Part wanted: the fixed plate that a motor's brake disc is squeezed against. 12,000 a year.

Distances count from the brake magnet's face, and angles run round the motor axis. The disc's lining touches the plate at 10.3 mm, between 48 and 68 mm diameter. It presses with 100 N and drags with 1.0 N m in either direction.

Three 5 mm guide pins stand on a 79 mm circle at 0, 120 and 240° and end at 15 mm. Three M5 studs stand on the same circle at 90, 210 and 330°. Nuts on the studs, 8 mm across flats, hold the plate from behind and set the brake's gap. Springs round the studs, 7.5 mm outside and 5.9 mm inside, keep it against the nuts. The torque must go into the pins and never into the studs' threads.

A rotating hub, 27.2 mm across its corners, reaches into the plate. A cowl of 125 mm bore surrounds it, and the fan's air has to get past. Oil mist and some coolant reach this space.

Two sets of holes do two jobs. The pin holes are 5.1 mm, with 0.05 mm of play a side, and the stud holes are 5.5 mm, with 0.25 mm. The pins therefore touch first and take the torque, 1.0 / (3 × 0.0395) = 8.4 N each. A 5.5 mm hole still leaves the springs and nuts a face to bear on.

The plate is blanked from S235, 4 mm thick, and ground flat for the lining. Each nut holds 33 N of the lining's push, 10.5 mm outside its mean radius. That bends the plate with about 350 N mm. Even if only 27 mm of its width carried this, the stress would be 350 / (27 × 4² / 6) = 5 MPa, so it stays flat.

The outside diameter is 97 mm, which leaves 6.2 mm of metal outside the stud holes. At 90 mm it would be 2.7 mm, less than the thickness and weak for punching. There is still 14 mm all round for the air. The 32 mm bore clears the hub's corners by over 2 mm.

The model, in CadQuery:

```python
"""Reaction plate. The face for the lining lies on z = 0, 10.3 mm from the magnet's face."""

import cadquery as cq

M5_CLEAR = 5.5
BRAKE_PCD = 79
STUD_ANGLE = 90
GUIDE_ANGLE = 0
GUIDE_HOLE = 5.1
BRAKE_PLATE_T = 4
BRAKE_BORE = 32
REACTION_D = 97


plate = (
    cq.Workplane("XY")
    .circle(REACTION_D / 2)
    .circle(BRAKE_BORE / 2)
    .extrude(BRAKE_PLATE_T)
    .faces(">Z")
    .workplane(origin=(0, 0, 0))
    .polarArray(BRAKE_PCD / 2, STUD_ANGLE, 360, 3)
    .hole(M5_CLEAR)
    # the pins take the torque, not the studs' threads
    .faces(">Z")
    .workplane(origin=(0, 0, 0))
    .polarArray(BRAKE_PCD / 2, GUIDE_ANGLE, 360, 3)
    .hole(GUIDE_HOLE)
)

result = plate
```
